This piece holds the outer end of a driven wheel on a tracked trailer mover and lets the wheel slide along the frame to tension the track. All sizes run from the wheel's axis toward the frame. At 0 it carries a flanged plain bush 23 mm outside with a 5.5 mm barrel; the frame begins at 65.5 mm, where ribs 40.5 mm apart guide the piece on a flat seat; an M8 bolt clamps it at 92.5 mm and moves with it in slots in the frame, which give 4 mm of travel; and a tensioning cam pushes on its end at 187.5 mm. A circlip on the wheel's shaft sits 6.8 mm outside the seat. The wheel loads it with 1.2 kN lengthwise, 0.83 kN upward and, in skid turns, 330 N outward. It works in mud and water, and 4,800 are made a year.

The job is a flat strut, so I cut it by laser from S355 plate, drill and ream the holes, and zinc it. It is 40 mm wide, with 0.25 mm of play to each rib. At 6 mm thick it holds the bush's whole barrel and stays 0.8 mm short of the circlip.

Upward load bends it on edge at the frame's end: 830 N × 65.5 mm over 1,600 mm³ is 34 MPa. The outward push is harder on it. At the bolt hole 330 N × 92.5 mm over 186 mm³ gives 164 MPa, under half of yield; a 4 mm plate would reach 369 MPa and bend.

The bar is 217.5 mm long. Its square tail gives the cam a full-width face, and the nose ends 30 mm beyond the axis with 10 mm chamfers. The 23 mm bore has a 0.5 mm lead-in for pressing the bush, and the bolt hole is a plain 9 mm.

The part in CadQuery (millimetres):

```python
"""Outer bar."""

import cadquery as cq

CLEAR = {3: 3.4, 4: 4.5, 5: 5.5, 6: 6.6, 8: 9, 10: 10.5}  # clearance holes
WHEELBASE = 405
AXLE_Y = WHEELBASE / 2
BAR_W = 40
BAR_T = 6
BAR_GAP = 30
BAR_NOSE = 30
BAR_CORNER = 10
BAR_BOLT_Y = 110
BUSH_OD = 23


def bar_outline():
    """An axle bar, with the wheel's axis at the origin and the frame toward -x."""
    length = BAR_NOSE + AXLE_Y - BAR_GAP / 2
    return (
        cq.Sketch()
        .push([(BAR_NOSE - length / 2, 0)])
        .rect(length, BAR_W)
        .reset()
        .vertices(">X")
        .chamfer(BAR_CORNER)
        .reset()
        .vertices("<X")
        .fillet(2)
        .reset()
    )


outline = bar_outline()
bar = (
    cq.Workplane("XY")
    .placeSketch(outline)
    .extrude(BAR_T)
    .faces(">Z")
    .workplane(origin=(0, 0, 0))
    .hole(BUSH_OD)
    .faces(">Z")
    .workplane(origin=(BAR_BOLT_Y - AXLE_Y, 0, 0))
    .hole(CLEAR[8])
)
bar = bar.faces("<Z").edges(cq.selectors.RadiusNthSelector(-1)).chamfer(0.5)

result = bar
```
